The mount joins a drone's rotor motor to its arm and shelters the speed controller. Datum: motor axis, z = 0 on the arm's axis, arm toward −x.

- Arm tube: 40 mm, ending at x = −57; 5.1 mm locating hole at x = −80.
- Lower clamp half: M4 screws at x = −88 and −103, y = ±28.
- Bearings 12 × 28 × 8 mm at z = 10 to 18 and 32 to 40. The lower takes the lift; a 2 mm wave spring sits under the upper. A 16 mm spacer stands between them.
- Stator: 36 mm bore, z = 21 to 37.
- Rotor: 104 mm across, turning from z = 13 up.
- Controller: 62 × 52 × 16 mm, centred at x = 6, on a 103 mm plate at z = −12, with M3 screws at (±31, ±31). Phase wires rise at (34, 0); the supply comes through the arm.
- Loads: 216 N lift, 8 N m torque.
- Rain, spray, 35 °C; 2,000 a year.

At 2,000 a year one die casting can be upper clamp half, housing and bearing tower together; it also spreads the stator's heat.

Accuracy matters at the two bearings. Their seats are milled to 28.02 mm from 0.4 mm of casting stock, and measured from the cup's milled rim. The lower bearing goes in from below against a shoulder at z = 18, so lift presses it home. The upper one slides on its spring. A web between them keeps the spacer in line. The tower is 36 mm outside, which leaves 4 mm of wall.

Below it a cup of 104 mm, with a 2.5 mm deck, covers the controller and stops 1 mm short of the rotor.

Lift bends the neck with up to 216 × 0.082 = 18 N m, at the clamp's ears. Two deep cheeks run from the clamp into the cup's wall, and gussets continue them under the deck. The lead passes between the cheeks. Its passage ends at x = −44, just inside the cup's wall: run on to x = −30, it would cut the gussets from 3 mm to about 0.7 mm near x = −33, too thin to cast soundly or to stiffen the deck.

A cast peg enters the tube's hole and sets the motor upright.

The part in build123d (millimetres):

```python
"""Motor mount."""

import math
from build123d import *

CUT = Mode.SUBTRACT
KEEP = Mode.INTERSECT
UP, DOWN = (0, 0, 1), (0, 0, -1)
SIDES = (1, -1)
DRAFT = 1
CLEAR = {3: 3.4, 4: 4.5, 5: 5.5, 6: 6.6}
ARM = 705
TUBE_D = 40
TUBE_S = 48
TUBE_L = 600
TUBE_PEG = (-80, 5)
CAN_D, CUP_Z, CUP_TOP, CUP_T, CUP_WALL = 104, -12, 12, 2.5, 1.7
CAST_STOCK = 0.4
TOWER_D = 36
TOWER_TOP = 40
STACK_Z = 21
BEARING_D = 28
BEARING_W = 8
BEARING_Z = (10, 32)
BEARING_SEAT = BEARING_D + 0.02
WAVE_H = 2
GUIDE_D = 16.8
GUIDE_Z = 24
NECK_X, NECK_END, NECK_R, SPLIT = -54, -112, 22.6, 0.5
SADDLE_WINDOWS = (-68, -92)
CHEEK_X, CHEEK_Y, CHEEK_FLARE = (-82, -50), 24, (-36, 36)  # the neck's cheeks deepen from the ears to the cup's rim, and flare into it
CLAMP_SCREWS, CLAMP_EAR = [(x, s * 28) for x in (-88, -103) for s in SIDES], 7
BASE_SCREWS = [(sx * 31, sy * 31) for sx in SIDES for sy in SIDES]
PHASE_AT = (34, 0)


def outline(points, radius=0, inset=0, plane=Plane.XY):
    """A polygon with rounded corners, drawn in by inset."""
    with BuildSketch(mode=Mode.PRIVATE) as flat:
        with BuildLine():
            Polyline(*points, close=True)
        make_face()
        if inset:
            offset(amount=-inset, kind=Kind.INTERSECTION)
        if radius:
            fillet(flat.vertices(), radius)
    return plane * flat.face()


def oblong(w, l, radius=0, at=(0, 0), plane=Plane.XY):
    return outline([(at[0] + sx * w / 2, at[1] + sy * l / 2) for sx, sy in ((1, 1), (-1, 1), (-1, -1), (1, -1))], radius, plane=plane)


def prism(face, way, draft=DRAFT):
    """The face drawn out along way, narrowing by the draft."""
    way = Vector(way)
    body = Solid.extrude(face, way)
    if not draft:
        return body
    sides = [f for f in body.faces() if abs(f.normal_at().dot(way.normalized())) < 0.5]
    return body.draft(sides, Plane(face.center(), z_dir=way), draft)


def level(z):
    return Plane.XY.offset(z)


def rod(at, way, d, length, draft=0):
    """A round boss or hole that starts at a point and narrows by the draft."""
    plane = Plane(at, z_dir=way)
    return Solid.make_cone(d / 2, d / 2 - length * math.tan(math.radians(draft)), length, plane) if draft else Solid.make_cylinder(d / 2, length, plane)


def turned(profile, axis=Axis.Z):
    """A body of revolution from (radius, height) points."""
    plane = Plane.XZ if axis == Axis.Z else Plane.YX
    return Solid.revolve(outline(profile, plane=plane), 360, axis)


def rib(a, b, z, high, thick=2.4):
    a, b = Vector(a), Vector(b)
    side = (b - a).normalized().cross(Vector(UP)) * thick / 2
    return prism(outline([tuple(p)[:2] for p in (a + side, b + side, b - side, a - side)], plane=level(z)), (0, 0, high), 0.6)


def facet(a, b, c, inside):
    """The plane through three points, facing away from inside."""
    normal = (Vector(b) - Vector(a)).cross(Vector(c) - Vector(a))
    return Plane(a, z_dir=normal if normal.dot(Vector(a) - Vector(inside)) > 0 else -normal)


def slope(degrees):
    return math.tan(math.radians(degrees))


def saddle(side):
    """Half of the clamp round the arm tube, with its ears: side 1 lies above the tube's axis."""
    way = Vector(0, 0, side)
    ears = oblong(26, 2 * CLAMP_SCREWS[0][1] + 10, 5, ((CLAMP_SCREWS[0][0] + CLAMP_SCREWS[2][0]) / 2, 0), level(side * SPLIT))
    with BuildPart() as half:
        add(rod((NECK_END, 0, 0), (1, 0, 0), 2 * NECK_R, -NECK_END))
        add(prism(oblong(NECK_X - NECK_END, 60, at=((NECK_X + NECK_END) / 2, 0), plane=level(side * SPLIT)), way * 30, 2), mode=KEEP)
        add(prism(ears, way * (CLAMP_EAR - SPLIT), 3))
    return half.part


def cheek_room(gap=0):
    """All that lies under the neck's cheeks, seen from the side."""
    (start, end), far = CHEEK_X, NECK_END - 30
    low = CUP_Z - (SPLIT - CUP_Z)
    return prism(outline([(far, SPLIT - gap), (start, SPLIT - gap), (2 * end - start, low - gap), (far, low - gap)], plane=Plane.XZ.offset(-36)), (0, -72, 0), 0)


def mount_passage():
    """The tube's seat."""
    end, deep = TUBE_S + TUBE_L - ARM + 0.8, SPLIT - CUP_Z + 2
    with BuildPart() as way:
        add(rod((NECK_END - 2, 0, 0), (1, 0, 0), TUBE_D, end - NECK_END + 2))
        add(prism(oblong(end - NECK_END + 6, 60, at=((end + NECK_END - 6) / 2, 0), plane=level(-SPLIT)), (0, 0, 30), 2), mode=KEEP)
    return way.part


def neck_hollow():
    """Between the cheeks: the tube comes in from below, and the lead runs on under the roof into the cup. It ends just inside the cup's wall, to spare the gussets."""
    low, roof = CUP_Z - 2, CUP_TOP - CUP_T - 1.5
    wide = TUBE_D + 0.1 + 2 * (SPLIT - low) * slope(2)
    with BuildPart() as hollow:
        add(prism(oblong(44, wide, at=(-66, 0), plane=level(low)), (0, 0, SPLIT - low), 2))
        add(prism(oblong(15, wide - 0.3, 4, (-52.5, 0), level(low)), (0, 0, roof - low), 2))
        fillet(hollow.edges().group_by(Axis.Z)[-1], 2.5)
    return hollow.part


machined = True

r, deck = CAN_D / 2, CUP_TOP - CUP_T
stock = 0 if machined else CAST_STOCK
seat_r, tower_r, lean = BEARING_SEAT / 2 - stock, TOWER_D / 2 + stock, 0 if machined else 0.3
low, high, rim = BEARING_Z[0] + BEARING_W - stock, BEARING_Z[1] - WAVE_H + stock, CUP_Z - CAST_STOCK
cheek = [(CHEEK_X[0] - 2, CHEEK_Y), (NECK_X, CHEEK_Y), CHEEK_FLARE]
with BuildPart() as neck:
    add(prism(outline(cheek + [(x, -y) for x, y in cheek[::-1]], plane=level(rim)), (0, 0, CUP_TOP - 1 - rim), 2))
    split(bisect_by=facet((CHEEK_X[0] - 2, 0, CLAMP_EAR - 1), (NECK_X, 0, CUP_TOP - 1), (NECK_X, 1, CUP_TOP - 1), (0, 0, 0)), keep=Keep.BOTTOM)
    add([cheek_room(), rod((0, 0, rim), UP, CAN_D - 2, CUP_TOP - rim, 1)], mode=CUT)
with BuildPart() as mount:
    add(turned([(r, rim), (r - 0.5, CUP_TOP - 1), (r - 1.5, CUP_TOP), (20.5, CUP_TOP), (20.2, STACK_Z + stock), (tower_r + lean, STACK_Z + stock), (tower_r, TOWER_TOP - 0.5), (tower_r - 0.5, TOWER_TOP),
                (seat_r + 0.5, TOWER_TOP), (seat_r, TOWER_TOP - 0.5), (seat_r - lean, high), (12.2, high), (12, GUIDE_Z + 2), (GUIDE_D / 2 + 0.6, GUIDE_Z + 1.8), (GUIDE_D / 2, GUIDE_Z), (12.4, GUIDE_Z),
                (12.8, low), (seat_r - lean, low), (seat_r, deck + 0.5), (seat_r + 0.5, deck), (r - CUP_WALL - 2.2, deck), (r - CUP_WALL - 0.8, deck - 1.4), (r - CUP_WALL, rim)]))
    add([saddle(1), neck.part])
    for x, y in BASE_SCREWS:
        add([rod((x, y, deck + 1), DOWN, 8, deck + 1 - rim, 2), rib((x * 1.05, y * 1.05), (x * 1.16, y * 1.16), deck + 1, CUP_Z - deck + 1, 2.6)])
    for s in SIDES:  # the cheeks run on under the deck, over the controller
        with BuildPart(mode=Mode.PRIVATE) as gusset:
            add(rib((-46.5, s * 22), (-11, s * 14), deck + 1, CUP_Z + 1 - deck, 3.2))
            split(bisect_by=facet((-46, 0, CUP_Z + 2), (-11, 0, deck - 0.5), (-11, 1, deck - 0.5), (-46, 0, deck)), keep=Keep.BOTTOM)
        add(gusset.part)
    add([mount_passage(), neck_hollow(), rod((*PHASE_AT, CUP_TOP), DOWN, 9, CUP_T)], mode=CUT)
    add([prism(oblong(9, 20, 3, (x, 0), level(16)), (0, 0, 8), -3) for x in SADDLE_WINDOWS], mode=CUT)
    add([rod((x, y, SPLIT), UP, CLEAR[4] + 0.3, CLAMP_EAR, 1) for x, y in CLAMP_SCREWS], mode=CUT)
    add(rod((TUBE_PEG[0], 0, TUBE_D / 2 + 0.5), DOWN, TUBE_PEG[1] + 0.02, 3.5, DRAFT))
    if machined:  # the milled rim is the datum of both seats, and takes the base plate's heat through paste
        split(bisect_by=level(CUP_Z))
        add([rod((x, y, CUP_Z), UP, 3, 10) for x, y in BASE_SCREWS] + [rod((x, y, CUP_Z), UP, 2.5, 13) for x, y in BASE_SCREWS], mode=CUT)

result = mount.part
```
